Two joints of a robot arm each turn on a drive at one side and a plain ball bearing at the other. You are designing the hollow pin inside that ball bearing, 400 a year.

Datum: the floor of a round recess, 71 mm wide and 3.5 deep, in the outside of the arm's cheek. From it a 54 mm H7 bore goes 6 mm through to the inside. Four M3 threads lie in the floor, on a 62 mm circle at 45°. The bearing is 50 × 65 × 7 mm, with its near face 10.5 mm inward of the floor. The drive alone must fix the joint along its axis.

A plastic liner, 44 mm outside and 25 long, is pressed into the pin, and the joint's leads pass through it. Allow 2 kN across the pin: the waist's peak of 154 N m reaches it over two bearings 76 mm apart. Nothing may rise above the cheek except the liner's own 52 mm flange.

Every working surface is round and on one axis, so the stub is turned from 6061-T6 bar. The bearing seat and the pilot are cut in one chucking, which keeps them in line.

- **Seat:** 49.99 mm, so the inner ring slides. Its shoulder stands 1.5 mm short of the bearing, and the joint can find its place from the drive alone.
- **Pilot:** 53.98 mm in the cheek's 54 mm bore.
- **Flange:** 70 × 3.5 mm, which fills the recess flush. Its four M3 holes are countersunk for the same reason.
- **Bore:** 44 mm right through for the liner, which leaves a 3 mm wall under the bearing.

That wall is ample. 2 kN acts 5 mm from the shoulder, and 10 N m on a 50/44 mm tube gives about 2 MPa. The liner and its leads set the size, and the load does not.

CAD program (build123d, mm):

```python
"""Arm stub."""

import math
from typing import NamedTuple
from build123d import *

FORE = (1, 0, 0)
LEFT = (0, 1, 0)
RIGHT = (0, -1, 0)
UP = (0, 0, 1)
DOWN = (0, 0, -1)
PITCH = {3: 0.5, 4: 0.7, 5: 0.8, 6: 1, 8: 1.25, 10: 1.5}
CLEAR = {3: 3.4, 4: 4.5, 5: 5.5, 6: 6.6, 8: 9, 10: 11}
SUNK_HEAD = 2.24  # ISO 10642, times the thread
SEAT, TIGHT, SLIP = 0.01, 0.02, 0.02  # play of a bearing ring that slides, interference of a dowel, play of a spigot
REAM_SPARE = (0.2, 0.6)  # a reamed hole is drilled so much smaller and deeper
LEAD = 0.5  # lead-in chamfer of seats and spigots


class Holes(NamedTuple):
    """A pattern of holes that open toward `out`. kind: "tap", "clear" (for a screw of that size), "drill" or "ream"."""
    kind: str
    size: float
    out: tuple
    mouths: list
    depth: float
    through: bool = True
    counterbore: tuple = ()
    countersunk: bool = False
    lead: bool = False


class Bore(NamedTuple):
    """A round seat or recess that opens toward `out`; cored: the hole that the casting has there."""
    d: float
    out: tuple
    mouth: tuple
    depth: float
    cored: float = 0
    fit: bool = False


class Bolts(NamedTuple):
    size: int
    circle: float
    count: int
    start: float = 0

    def spots(self, x=0, y=0):
        return [polar(self.circle / 2, self.start + 360 * k / self.count, x, y) for k in range(self.count)]


class Motor(NamedTuple):
    frame: float
    length: float
    flange: float
    corner: float
    spigot: float
    spigot_high: float
    shaft: float
    shaft_long: float
    bolts: Bolts
    rotor: tuple
    cap: float
    sockets: list


class Reducer(NamedTuple):
    """z = 0 is the flange's seating face; the output face lies at -long."""
    ratio: int
    outside: float
    flange: float
    pilot: float
    pilot_high: float
    body: float
    long: float
    output: float
    spline: float
    bore: float
    hub: tuple
    fixing: Bolts
    driving: Bolts


class Pulley(NamedTuple):
    """z = 0 is the end of the hub; the flange and the teeth follow."""
    pitch: int
    teeth: int
    bore: float
    hub: float
    hub_long: float
    rim: float
    wide: float

    @property
    def outside(self):
        return self.pitch * self.teeth / math.pi - 2 * BELT[self.pitch].cord

    @property
    def flange(self):
        return round(self.outside + 4.5)

    @property
    def long(self):
        return self.hub_long + self.rim + self.wide

    @property
    def middle(self):
        return self.long - self.wide / 2


class Belt(NamedTuple):
    """root, deep, tip and flare: the tooth gap of its pulleys."""
    cord: float
    back: float
    wide: float
    root: float
    deep: float
    tip: float
    flare: float


def polar(r, angle, x=0, y=0):
    return x + r * math.cos(math.radians(angle)), y + r * math.sin(math.radians(angle))


def on_z(z, spots):
    return [(x, y, z) for x, y in spots]


def zero_hole(out, at, through=False):
    """The two links of a joint each have one; at the joint's zero a two-pin gauge enters both."""
    return Holes("ream", ZERO_PIN, out, [at], ZERO_PIN * (1 + through), through)


WRIST = 107
ZERO_PIN = 3
SERVO_40 = dict(frame=40, flange=5, corner=4, spigot=30, spigot_high=2.5, shaft=8, shaft_long=25, bolts=Bolts(4, 46, 2, 45), cap=16)
MOTOR_TIP = Motor(length=60, rotor=(18, 16), sockets=[((5, y, -60), DOWN) for y in (-6.5, 6.5)], **SERVO_40)
HOLLOW_25 = Reducer(100, 110, 23.5, 80, 3, 90, 45.5, 90, 61, 29, (38, 10), Bolts(4, 102, 12), Bolts(5, 77, 8, 22.5))
HOLLOW_17 = Reducer(80, 80, 23, 56, 3, 64, 44.5, 64, 42, 19, (25, 12), Bolts(3, 74, 12, 15), Bolts(3, 54, 12))
HAT_14 = Reducer(80, 70, 15, 0, 0, 50, 23.5, 50, 34, 6, (14, 9.5), Bolts(3, 64, 8, 22.5), Bolts(3, 44, 8, 22.5))
CUP_25 = Reducer(100, 107, 10, 67, 3, 86, 46, 63, 61, 12, (24, 22), Bolts(5, 96, 8), Bolts(8, 42, 8, 22.5))
CUP_14 = Reducer(50, 73, 7, 38, 2, 56, 34, 31, 34, 8, (14, 21.5), Bolts(4, 65, 6, 30), Bolts(4, 23, 6))
HUB_PROUD = 6  # a cup reducer's wave generator, ordered bored to suit its shaft, stands so far before its flange
SHAFT_BOLTS = Bolts(3, 33.5, 6)
TUBE_BOLTS = {29: Bolts(3, 46, 3), 19: Bolts(3, 32, 3)}
TUBE_PILOT, TUBE_SPIGOT, TUBE_PLAY, TUBE_FLANGE = {29: 40, 19: 26}, 2, 0.05, 3  # a cable tube is centred in the output cover of its hollow reducer
TUBE_SLEEVE = (3.2, 5, TUBE_FLANGE)  # steel, so that the screws do not load the acetal
ROLL_FLATS = (12, 9)  # the J4 reducer's hollow shaft is ordered with two flats at a right angle: from the axis, long
SIDE_BEARING, INPUT_BEARING, FORK_BEARING, SMALL_BEARING = (50, 65, 7), (12, 24, 6), (25, 37, 7), (6, 13, 5)
BEARING_SUNK = 3
LIP_SEAL = (16, 24, 4)
SMALL_SEAL = (7, 11, 2)
ARM_LINER, FORK_LINER = dict(bore=40, outside=44, flange=52, thick=2, long=25), dict(bore=18, outside=20, flange=26, thick=1, long=25)  # ISO 3547 sizes; the harness slides in them
BELT = {5: Belt(0.57, 1.7, 9, 1.65, 2.2, 0.45, 0.2), 3: Belt(0.38, 1.2, 6, 0.95, 1.28, 0.3, 0.03)}  # HTD 5M and 3M
MOTOR_PULLEY = Pulley(5, 28, 14, 30, 8, 1.5, 10.5)
INPUT_PULLEY = Pulley(5, 28, 12, 20, 2, 1.5, 10.5)
WAIST_PULLEY = Pulley(5, 28, 27.5, 44, 2.5, 1.5, 10.5)
ROLL_PULLEY = Pulley(3, 36, 20, 34, 6.5, 1.5, 7.5)
ROLL_MOTOR_PULLEY = Pulley(3, 36, 8, 18, 5, 1.5, 7.5)
BEND_PULLEY = Pulley(3, 20, 6, 16, 4.5, 1, 7)
BEND_MOTOR_PULLEY = Pulley(3, 20, 8, 16, 4.5, 1, 7)
WAIST_PULLEY_RECESS, ROLL_PULLEY_RECESS = 2, 8.5
BARREL_HALF = 67
REDUCER_SEAT = 52  # J2 and J3, from the middle of the arm
CHEEK_OUT = 78
INNER_BEARING_Z = 63
OUTER_BEARING_Z = 78
PULLEY_Z = 87
LIP_Z = OUTER_BEARING_Z + INPUT_BEARING[2]
STUB, STUB_BOLTS = dict(flange=70, thick=3.5, pilot=54, bore=ARM_LINER["outside"]), Bolts(3, 62, 4, 45)
FORK_OUT = 52
J5_SEAT, J5_SPACER, J5_RETAINER = 28, (6.1, 8, 3), (8, 3)
J5_FACE = J5_SEAT + HAT_14.long
J5_BEARING_Y = J5_FACE - 1  # the inner face of the J5 shaft's fixed bearing
J5_WG_Y = J5_BEARING_Y - J5_SPACER[2] - HAT_14.hub[1]  # the J5 shaft's z = 0
J5_FLANGE, J5_FLANGE_BOLTS = dict(rim=88, thick=5, pilot=72, deep=5.5, boss=18, high=6, nose=3.5, relief=33), Bolts(3, 80, 6, 30)
FORK_STUB, FORK_STUB_BOLTS = dict(flange=52, thick=3, pilot=34, bore=FORK_LINER["outside"]), Bolts(3, 43, 4, 45)
WRIST_HALF = 42
COLLAR = 86
NOSE_END = 89
TOOL_THICK, OUTPUT_FLANGE, OUTPUT_THICK = 9.5, 59, 3.5  # the tool flange sits on the reducer's output flange
J6_SEAT = WRIST - TOOL_THICK - OUTPUT_THICK - CUP_14.long
J6_FLANGE = dict(rim=6, spigot=56, long=12)
NOSE_BORES = [Bore(74, FORE, (NOSE_END, 0, 0), NOSE_END - J6_SEAT + J6_FLANGE["rim"], 52, True), Bore(J6_FLANGE["spigot"], FORE, (J6_SEAT - J6_FLANGE["rim"], 0, 0), 17, 52, True)]
WRIST_BOSS = (20, J5_WG_Y - J5_SPACER[2])  # it reaches into the flexspline, and its blind seat closes the grease room: diameter, top
CAP_SCREW_X, CAP_SPIGOT, CAP_BORE, CAP_WALL, CAP_EDGE, TOOL_PROUD = 83, 12, 64, 2, 3, 4
CAP_WAYS, CAP_PLAY = (LEFT, UP, RIGHT, DOWN), 0.05
TOOL_FLANGE, TOOL_PILOT, TOOL_BORE = 44, (11, 2), 7
TOOL_FOOT, TOOL_LIP, TOOL_SCREWS = (62, 2.5), 2, Bolts(3, 53, 6, 30)  # the tool flange is screwed on by a foot under the wrist cap, which leaves its face and spigot whole
TOOL_RIM, TOOL_RECESS, TOOL_BOLTS, TOOL_PIN = (40, 3), (20, 4), Bolts(5, 31.5, 4, 45), 5  # ISO 9409-1-31.5-4-M5
TOOL_DOWEL, TOOL_DOWEL_SPOT = (3, 6), polar(TOOL_SCREWS.circle / 2, 180)  # ISO 2338; it clocks the tool flange


def half_section(profile):
    """A face in the XZ plane from corners (diameter, z), or (diameter, z, radius) where the corner is rounded."""
    face = Face(Wire.make_polygon([(d / 2, 0, z) for d, z, *_ in profile]))
    for d, z, *radius in profile:
        if radius:
            face = face.fillet_2d(radius[0], [min(face.vertices(), key=lambda v: math.dist(tuple(v), (d / 2, 0, z)))])
    return face


def turned(profile, way=UP, at=(0, 0, 0)):
    return Solid.revolve(half_section(profile), 360, Axis.Z).moved(Plane(at, z_dir=way).location)


def cut(*solids):
    add(list(solids), mode=Mode.SUBTRACT)


def drill_size(holes):
    return CLEAR[holes.size] if holes.kind == "clear" else round(holes.size - (PITCH[holes.size] if holes.kind == "tap" else REAM_SPARE[0]), 1)


def drill_depth(holes):
    return holes.depth + (1 if holes.through else 2 * PITCH[holes.size] if holes.kind == "tap" else REAM_SPARE[1])


def drill(*patterns):
    """Cuts hole patterns into the part that is being built."""
    for holes in patterns:
        d, deep = drill_size(holes) if holes.kind == "clear" else holes.size, drill_depth(holes)
        mouth = [(d, 0.6)]
        if holes.counterbore:
            mouth = [(holes.counterbore[0], 0.6), (holes.counterbore[0], -holes.counterbore[1]), (d, -holes.counterbore[1])]
        if holes.countersunk:
            top = SUNK_HEAD * holes.size
            mouth = [(top + 1.2, 0.6), (d, -(top - d) / 2)]
        if holes.lead:
            mouth = [(d + 2 * LEAD + 1.2, 0.6), (d, -LEAD)]
        floor = [(d, -deep), (0, -deep)]
        if not holes.through:
            floor = [(d, -holes.depth), (drill_size(holes), -holes.depth), (drill_size(holes), -deep), (0, -deep - 0.3 * drill_size(holes))]
        cut(*[turned([(0, 0.6), *mouth, *floor], holes.out, at) for at in holes.mouths])


class Turning(NamedTuple):
    """Outside and bore as corners (diameter, z), with z rising; no bore: solid."""
    outside: list
    inside: list = []
    holes: list = []


def stepped(start, *steps, lead=LEAD, hole=False):
    """Corners of a row of steps (diameter, end) from z = start, every proud edge chamfered."""
    sign, corners = -1 if hole else 1, []
    for k, (d, end) in enumerate(steps):
        begin = steps[k - 1][1] if k else start
        proud = [n < 0 or n == len(steps) or sign * (d - steps[n][0]) > 2 * lead + 0.4 for n in (k - 1, k + 1)]
        corners += [(d - sign * 2 * lead, begin), (d, begin + lead)] if proud[0] else [(d, begin)]
        corners += [(d, end - lead), (d - sign * 2 * lead, end)] if proud[1] else [(d, end)]
    return corners


def shaft(start, *steps, lead=LEAD):
    return stepped(start, *steps, lead=lead)


def hole(start, *steps, lead=0.3):
    return stepped(start, *steps, lead=lead, hole=True)


def pulley_blank(p, recess=(), holes=()):
    steps = [*([recess] if recess else []), (p.bore, p.long)]
    return Turning(shaft(0, (p.hub, p.hub_long), (p.flange, p.hub_long + p.rim), (p.outside, p.long), lead=0.3), hole(0, *steps), list(holes))


def set_screw_hole(p, size, floor, out=FORE):
    return Holes("tap", size, out, [(out[0] * p.hub / 2, out[1] * p.hub / 2, p.hub_long / 2 + 0.2)], p.hub / 2 - floor)


def guide_tube(reducer, long):
    bolts, outside = TUBE_BOLTS[reducer.bore], min(reducer.bore - 1.5, 26)
    return Turning(shaft(-long, (outside, -TUBE_SPIGOT), (TUBE_PILOT[reducer.bore] - TUBE_PLAY, 0), (bolts.circle + 8, TUBE_FLANGE), lead=0.3), hole(-long, (outside - 3, TUBE_FLANGE), lead=LEAD),
                   [Holes("ream", TUBE_SLEEVE[1] - TIGHT, UP, on_z(TUBE_FLANGE, bolts.spots()), TUBE_FLANGE)])


def stub(sizes, bearing, reach, holes):
    """A hollow trunnion on which its bearing slides, so that the reducer alone sets the joint along its axis. z = 0 under its flange, `reach` to the face of the bearing."""
    return Turning(shaft(-reach - bearing[2], (bearing[0] - SEAT, BEARING_FLOAT - reach), (sizes["pilot"] - SLIP, 0), (sizes["flange"], sizes["thick"])), hole(-reach - bearing[2], (sizes["bore"], sizes["thick"]), lead=LEAD), [holes])


def spacer(long):
    return Turning(shaft(0, (15, long), lead=0.3), hole(0, (12.2, long)))


BEARING_FLOAT = 1.5
WG_END = REDUCER_SEAT + HUB_PROUD  # the input shaft's z = 0 is its shoulder at the wave generator
INPUT_ENDS = (0.5 - CUP_25.hub[1], PULLEY_Z + INPUT_PULLEY.long - 0.5 - WG_END)
J5_PULLEY_Y = FORK_OUT + J5_FLANGE["high"] + 1 + BEND_PULLEY.long
J5_STACK = WRIST_BOSS[1] - SMALL_BEARING[2] - J5_WG_Y
J5_ENDS, J5_COLLAR = (J5_STACK + 0.5, J5_PULLEY_Y - J5_WG_Y), (J5_BEARING_Y + SMALL_BEARING[2] - J5_WG_Y, J5_PULLEY_Y - BEND_PULLEY.long - J5_WG_Y)
J5_FLANGE_SEATS = [Bore(HAT_14.output + SLIP, DOWN, (0, 0, -J5_FLANGE["deep"]), J5_FLANGE["deep"] + J5_FACE - FORK_OUT),
                   Bore(SMALL_BEARING[1] + SEAT, DOWN, (0, 0, -J5_FLANGE["nose"]), J5_FLANGE["nose"] + J5_BEARING_Y + SMALL_BEARING[2] - FORK_OUT)]
TURNINGS = {
    "motor_pulley": pulley_blank(MOTOR_PULLEY, holes=[set_screw_hole(MOTOR_PULLEY, 4, 7)]),
    "input_pulley": pulley_blank(INPUT_PULLEY),
    "waist_pulley": pulley_blank(WAIST_PULLEY, (HOLLOW_25.hub[0] + SLIP, WAIST_PULLEY_RECESS), [Holes("clear", 3, UP, on_z(WAIST_PULLEY.long, SHAFT_BOLTS.spots()), WAIST_PULLEY.long - WAIST_PULLEY_RECESS)]),
    "roll_pulley": pulley_blank(ROLL_PULLEY, (HOLLOW_17.hub[0], ROLL_PULLEY_RECESS), [set_screw_hole(ROLL_PULLEY, 3, ROLL_FLATS[0], out) for out in (FORE, LEFT)]),
    "roll_motor_pulley": pulley_blank(ROLL_MOTOR_PULLEY, holes=[set_screw_hole(ROLL_MOTOR_PULLEY, 3, 3.5)]),
    "bend_pulley": pulley_blank(BEND_PULLEY, holes=[set_screw_hole(BEND_PULLEY, 3, 2.5)]),
    "bend_motor_pulley": pulley_blank(BEND_MOTOR_PULLEY, holes=[set_screw_hole(BEND_MOTOR_PULLEY, 3, 3.5)]),
    "input_shaft": Turning(shaft(INPUT_ENDS[0], (CUP_25.bore - 0.01, 0), (LIP_SEAL[0], INNER_BEARING_Z - WG_END), (INPUT_BEARING[0], INPUT_ENDS[1])),
                           holes=[Holes("tap", 4, way, [(0, 0, z)], 9, False) for way, z in zip((DOWN, UP), INPUT_ENDS)]),
    "j5_shaft": Turning(shaft(J5_ENDS[0], (SMALL_BEARING[0], J5_COLLAR[0]), (SMALL_SEAL[0], J5_COLLAR[1]), (BEND_PULLEY.bore - SLIP, J5_ENDS[1]), lead=0.3), holes=[Holes("tap", 3, DOWN, [(0, 0, J5_ENDS[0])], 6.5, False)]),
    "j5_spacer": Turning(shaft(0, J5_SPACER[1:], lead=0.2), hole(0, J5_SPACER[::2], lead=0.1)),
    "j5_retainer": Turning(shaft(0, J5_RETAINER, lead=0.2), [(CLEAR[3], 0), (CLEAR[3], J5_RETAINER[1] - (3 * SUNK_HEAD - CLEAR[3]) / 2), (3 * SUNK_HEAD, J5_RETAINER[1])]),
    "bearing_spacer": spacer(OUTER_BEARING_Z - INNER_BEARING_Z - INPUT_BEARING[2]),
    "pulley_spacer": spacer(PULLEY_Z - LIP_Z),
    "j1_tube": guide_tube(HOLLOW_25, 74),
    "j4_tube": guide_tube(HOLLOW_17, 66),
    "arm_stub": stub(STUB, SIDE_BEARING, CHEEK_OUT - STUB["thick"] - BARREL_HALF + BEARING_SUNK, Holes("clear", 3, UP, on_z(STUB["thick"], STUB_BOLTS.spots()), STUB["thick"], countersunk=True)),
    "fork_stub": stub(FORK_STUB, FORK_BEARING, FORK_OUT - WRIST_HALF + BEARING_SUNK, Holes("clear", 3, UP, on_z(FORK_STUB["thick"], FORK_STUB_BOLTS.spots()), FORK_STUB["thick"], countersunk=True)),
    "j5_flange": Turning(shaft(-J5_FLANGE["deep"], (J5_FLANGE["pilot"] - SLIP, 0), (J5_FLANGE["rim"], J5_FLANGE["thick"]), (J5_FLANGE["boss"], J5_FLANGE["high"])),
                         hole(-J5_FLANGE["deep"], (J5_FLANGE_SEATS[0].d, J5_FACE - FORK_OUT), (J5_FLANGE_SEATS[1].d, J5_BEARING_Y + SMALL_BEARING[2] - FORK_OUT), (SMALL_SEAL[1], J5_FLANGE["high"])),
                         [Holes("clear", 3, UP, on_z(J5_FLANGE["thick"], J5_FLANGE_BOLTS.spots()), J5_FLANGE["thick"]),
                          Holes("clear", 3, UP, on_z(J5_FLANGE["thick"], HAT_14.driving.spots()), FORK_OUT + J5_FLANGE["thick"] - J5_FACE, counterbore=(6, 3.2))]),
    "j6_flange": Turning(shaft(-J6_FLANGE["long"], (J6_FLANGE["spigot"] - SLIP, -J6_FLANGE["rim"]), (CUP_14.outside, 0)),
                         hole(-J6_FLANGE["long"], (MOTOR_TIP.spigot + SLIP, -CUP_14.pilot_high - 0.5), (CUP_14.pilot + SLIP, 0)),
                         [Holes("clear", 4, DOWN, on_z(-J6_FLANGE["rim"], CUP_14.fixing.spots()), J6_FLANGE["rim"]), Holes("tap", 4, DOWN, on_z(-J6_FLANGE["long"], MOTOR_TIP.bolts.spots()), 8.2, False)]),
    "wrist_cap": Turning([*shaft(-CAP_SPIGOT, (NOSE_BORES[0].d - CAP_PLAY, 0), (COLLAR, 9))[:-2], (COLLAR, WRIST - TOOL_PROUD - NOSE_END, CAP_EDGE), (COLLAR - 4 * CAP_EDGE, WRIST - TOOL_PROUD - NOSE_END)],
                         hole(-CAP_SPIGOT, (CAP_BORE, WRIST - TOOL_PROUD - CAP_WALL - NOSE_END), (TOOL_FLANGE + 1, WRIST - TOOL_PROUD - NOSE_END)),
                         [Holes("tap", 3, (y, z, 0), [(y * NOSE_BORES[0].d / 2, z * NOSE_BORES[0].d / 2, CAP_SCREW_X - NOSE_END)], (NOSE_BORES[0].d - CAP_BORE) / 2) for _, y, z in CAP_WAYS] + [zero_hole(RIGHT, (0, -COLLAR / 2, 6))]),
    "output_flange": Turning(shaft(-TOOL_PILOT[1], (TOOL_PILOT[0] - SLIP, 0), (OUTPUT_FLANGE - SLIP, OUTPUT_THICK), lead=0.3), hole(-TOOL_PILOT[1], (TOOL_BORE, OUTPUT_THICK)),
                             [Holes("clear", 4, UP, on_z(OUTPUT_THICK, CUP_14.driving.spots()), OUTPUT_THICK, countersunk=True), Holes("tap", 3, UP, on_z(OUTPUT_THICK, TOOL_SCREWS.spots()), OUTPUT_THICK),
                              Holes("ream", TOOL_DOWEL[0] - TIGHT, UP, on_z(OUTPUT_THICK, [TOOL_DOWEL_SPOT]), OUTPUT_THICK)]),
    "tool_flange": Turning(shaft(-TOOL_LIP, TOOL_FOOT, (TOOL_FLANGE, TOOL_THICK - TOOL_RIM[1]), (TOOL_RIM[0], TOOL_THICK), lead=0.3),
                           hole(-TOOL_LIP, (OUTPUT_FLANGE, 0), (TOOL_BORE, TOOL_THICK - TOOL_RECESS[1]), (TOOL_RECESS[0], TOOL_THICK)),
                           [Holes("tap", 5, UP, on_z(TOOL_THICK, TOOL_BOLTS.spots()), TOOL_THICK), Holes("ream", TOOL_PIN, UP, [(0, TOOL_BOLTS.circle / 2, TOOL_THICK)], TOOL_THICK),
                            Holes("ream", TOOL_DOWEL[0] + SLIP, UP, on_z(TOOL_FOOT[1], [TOOL_DOWEL_SPOT]), TOOL_FOOT[1]), Holes("clear", 3, UP, on_z(TOOL_FOOT[1], TOOL_SCREWS.spots()), TOOL_FOOT[1], countersunk=True)]),
}
name = "arm_stub"

sizes = TURNINGS[name]
inside = sizes.inside or [(0, sizes.outside[0][1]), (0, sizes.outside[-1][1])]
with BuildPart() as piece:
    revolve(half_section(sizes.outside + inside[::-1]), Axis.Z)
    drill(*sizes.holes)

result = piece.solid()
```
